- When a breaker's trip shaft turns, this piece pushes a small coupler aside, so that no closing command gets through.
- Datum: the trip shaft's axis; y rearward, z up, at rest.
- Shaft: 8 mm, with a flat 3 mm off the axis that faces 21.7° above rearward. It turns 15°, from rearward toward up.
- The coupler's face waits at (12.8, −8.7), square to a line 25° above rearward. Push it at least 2.5 mm along that line, against less than 5 N.
- A neighbouring arm comes to rest on this piece, 6 mm from the axis, 25° below forward. That rest must not shift as the shaft turns.
- Another hub, 12 mm across, sits on an axis 13 mm below.
- Axial room 3.7 mm.
- 12,000 operations, greased; 3,000 a year.

The forces are tiny, so plain S235 sheet will do. At 2.5 mm it fits the 3.7 mm space with play on both sides.

The hub is a disc of 12 mm, concentric with the shaft. The resting arm therefore always finds its surface 6 mm from the axis, however far the shaft has turned, and 1 mm stays free to the hub below.

From it a finger reaches 14.5 mm out to a tip of 2 mm radius, which just touches the coupler at rest. In 15° the tip moves 3.8 mm, of which about 3.2 mm is along the coupler's line.

The bore has the shaft's flat, so the finger cannot turn on it. The outline is laser-cut; the bore is then broached to 7.98 mm for a tight fit. The hub keeps 2 mm of wall round it.

The part in OpenSCAD (millimetres):

```openscad
// Trip finger, drawn flat about the shaft's axis: x is the brief's y (rearward), y its z (up).
// The points below count from the whole breaker's datum.

$fn = 96;

TRIP_AT = [-20, 188];
LATCH_D = 8;
TRIP_TILT = 17.5;
SEAT_FLAT = 3;
COUPLER_T = 2.5;
TRIP_FINGER = [-9, 178.5];
ARM_HUB = 6;
CATCH_AT = [7, 210];

function heading(way) = atan2(way.y, way.x);

TRIP_FLAT = heading(TRIP_AT - CATCH_AT) - TRIP_TILT;  // at rest the shaft's flat faces the opposite way

// Circles [centre, radius], each joined to the next by its two tangents.
module lever(eyes) {
    for (i = [0 : len(eyes) - 2])
        hull()
            for (eye = [eyes[i], eyes[i + 1]])
                translate(eye[0]) circle(r = eye[1]);
}

// Tight on a latch shaft's shallow flat, which lies opposite way.
module flatted_bore(way) {
    intersection() {
        circle(d = LATCH_D - 0.02);
        rotate(way)
            translate([-SEAT_FLAT, -LATCH_D])
                square([SEAT_FLAT + LATCH_D, 2 * LATCH_D]);
    }
}

linear_extrude(height = COUPLER_T)
    difference() {
        union() {
            circle(r = ARM_HUB);
            lever([[[2, -1], 3.5], [TRIP_FINGER - TRIP_AT, 2]]);
        }
        flatted_bore(TRIP_FLAT);
    }
```
